In an air-driven pump, a round steel plate pulls and pushes a PTFE bellows. The bellows' head must be held to the plate.
- Datum: the pump's axis. The head is 112 mm across and lies flush in the plate's face. Behind it the bellows has a neck 92 mm across and 5 mm long, then folds as wide as the head.
- The plate is 138 mm across and runs in a 140 mm bore. It has 4.5 mm screw holes at 62 mm radius, at 30, 150, 210 and 330°, and 5.5 mm air holes at the same radius, at 0 and 180°. The air holes must stay open.
- Two 8 mm rods stand on the plate's face at 63 mm radius, at 90 and 270°.
- Pull on the head: about 770 N, if a blocked inlet leaves a vacuum (0.1 MPa on 7,700 mm²).
- Air with traces of acid vapour.
- Two pumps with two bellows each, in 40 cabinets a year.

A closed ring cannot pass over the 112 mm head to the 92 mm neck, so the ring is made as two equal pieces that slide in from the sides.

Each is 4 mm thick, which leaves 1 mm of play in the 5 mm neck. The bore of 93 mm clears the neck by 0.5 mm all round. The outside matches the plate's 138 mm. The pair bears on some 2,870 mm² of the head's back, so 770 N press the PTFE with only 0.27 MPa.

The pieces are cut off 5 mm short of the middle. That leaves a 10 mm gap between them, in which the 8 mm rods pass with 1 mm on each side.

Two M4 threads take screws from the plate's far side, so no nut has to be held beside the folds. A 5.5 mm hole continues the plate's air hole.

The part is flat, so it is laser-cut from 316 sheet, tapped, deburred and passivated against the vapour.

The part in OpenSCAD (millimetres):

```openscad
// Half ring.

$fn = 180;

TIE_D = 8;
NECK_D = 92;
HALF_RING_T = 4;
PLATE_D = 138;
PLATE_SCREW_R = 62;
PLATE_SCREW_ANGLES = [30, 150, 210, 330];

eps = 0.01;

// Holes from the face z = top downward, as far as z = 0.
module holes(d, spots, top) {
    for (s = spots)
        translate([s[0], s[1], -eps])
            cylinder(d = d, h = top + 2 * eps);
}

module hoop(outer, inner, z0, z1) {
    translate([0, 0, z0])
        linear_extrude(z1 - z0)
            difference() {
                circle(d = outer);
                circle(d = inner);
            }
}

function polar(radius, angle) = [radius * cos(angle), radius * sin(angle)];

AIR_SPOTS = [[-PLATE_SCREW_R, 0], [PLATE_SCREW_R, 0]];
PLATE_SCREWS = [for (angle = PLATE_SCREW_ANGLES) polar(PLATE_SCREW_R, angle)];

difference() {
    hoop(PLATE_D, NECK_D + 1, 0, HALF_RING_T);
    // Room for the tie between the two halves
    translate([TIE_D / 2 + 1 - PLATE_D, -PLATE_D / 2 - 1, -1])
        cube([PLATE_D, PLATE_D + 2, HALF_RING_T + 2]);
    holes(4, [for (s = PLATE_SCREWS) if (s[0] > 0) s], HALF_RING_T);
    holes(5.5, [AIR_SPOTS[1]], HALF_RING_T);
}
```
